An encoder's magnet ring, 56 mm outside, 48 mm inside and 2 mm thick, has its poles on one flat face and must turn with a wheel's aluminium cover. Measured from the wheel's middle plane, that face belongs at 23.7 mm, where a fixed sensor reads it across 0.8 mm of air at a radius of 26 mm; the cover offers a turned seat of 68 mm diameter with a stop face at 26.7, between 66.5 and 68 mm across, and a rough cast floor at 27.5. Fixed screw heads at radii 28.7 to 33.7 mm reach up to 23.9. It sees hardly any load at 330 rpm, in a warm, closed drum, and we need 20,000 a year.

The holder bridges from the 68 mm seat to the smaller ring, and keeps the ring off the rough cast floor. It is steel because it then also closes the magnetic path behind the poles, which strengthens the field at the sensor.

A web 1 mm thick sets the height: 26.7 less 1 and the ring's 2 mm is 23.7. The outside is 67.94 mm, which leaves a 0.03 mm glue line all round in the cover. The ring lies in a 56.1 mm recess, 0.8 mm deep, enough to centre it while its poled face stands free.

The front edge ends at 24.9 mm, 1 mm above the fixed screw heads. The bore is 48 mm, like the ring's. All of it is turned from tube and parted off in one chucking, so both diameters run true to each other. Small chamfers lead the ring in, and the holder into its seat.

CAD program (CadQuery, mm):

```python
"""Ring holder."""

import cadquery as cq

EDGE_BREAK = 0.3
RING_SEAT_D = 68
RING_STOP_Z = 26.7
GLUE_LINE = 0.03
RING_D = 56
RING_BORE = 48
HOLDER_D, HOLDER_T, HOLDER_WEB, HOLDER_SEAT_D = RING_SEAT_D - 2 * GLUE_LINE, 1.8, 1, RING_D + 0.1

front = RING_STOP_Z - HOLDER_T
seat = cq.Workplane("XY").workplane(offset=front).circle(HOLDER_SEAT_D / 2).extrude(HOLDER_T - HOLDER_WEB)
holder = (
    cq.Workplane("XY")
    .workplane(offset=front)
    .circle(HOLDER_D / 2)
    .circle(RING_BORE / 2)
    .extrude(HOLDER_T)
    .cut(seat)
)
# mouth of the seat, then the outer edge at the back
holder = holder.faces("<Z").edges(cq.selectors.RadiusNthSelector(0)).chamfer(EDGE_BREAK)
holder = holder.faces(">Z").edges(cq.selectors.RadiusNthSelector(-1)).chamfer(EDGE_BREAK)

result = holder
```
